Staff pull two facing detector heads apart by this rail, with up to 100 N in any direction, when the power is off. It is held in a clamp with a 22 mm bore, square to the head's side, 130 to 146 mm from the head's middle plane and 233 mm behind its face, and leaves the head's cover by a 23 mm hole, 152 to 155 mm from that plane; then it must run parallel to the heads' travel, 226 mm from that plane, into a 25 mm passage in the other head, which reaches from 72 to 232 mm behind that head's face. A rubber plug closes the rail's free end. The faces stand 50 to 250 mm apart, the heads turn together inside walls 470 mm from their axis, and the rail is wiped with disinfectant; 60 are needed a year.

At the widest gap the rail must still be in the passage, so it has to reach more than 250 + 72 = 322 mm past its own head's face. I give it 383 mm, which leaves 61 mm inside. At the narrowest gap its end then stands 358 mm from the axis along the travel, about 430 mm measured straight, and clears the walls.

It is a stainless 304 tube of 22 × 2 mm, a good size for a hand and 1.5 mm clear all round in the passage. A pull of 100 N midway in the widest gap gives at most 100 × 358 / 577 mm³ = 62 MPa.

One bend makes the whole shape. Its radius of 33 mm, 1.5 times the diameter, is tight for a tube, so it is bent over a mandrel. That leaves 63 mm straight at the start for the clamp and the head's cover. Paint finishes it, all but the first 18 mm: these stay bare, since a coat would keep the tube out of the clamp's bore and creep under its grip.

The model, in CadQuery:

```python
"""Grip rail. Leaves one side of its head and runs into the passage in the other head.

The origin lies on the tube's axis at the clamp's inner end, 130 mm from the head's middle plane and 233 mm behind its face;
x runs outward from the head's side, y toward the other head, and z up.
"""

import cadquery as cq

TUBE_D, TUBE_WALL, TUBE_BEND = 22, 2, 33
GRIP_X, GRIP_Y, GRIP_REACH = 226, 233, 383  # the rail's distance from the middle, its elbow, and its reach past the face
SADDLE_HALF = 130
GRIP_OUT = GRIP_X - SADDLE_HALF

path = (
    cq.Workplane("XY")
    .moveTo(0, 0)
    .lineTo(GRIP_OUT - TUBE_BEND, 0)
    .tangentArcPoint((GRIP_OUT, TUBE_BEND), relative=False)
    .lineTo(GRIP_OUT, GRIP_Y + GRIP_REACH)
)

rail = (
    cq.Workplane("YZ")
    .circle(TUBE_D / 2)
    .circle(TUBE_D / 2 - TUBE_WALL)
    .sweep(path)
)

result = rail
```
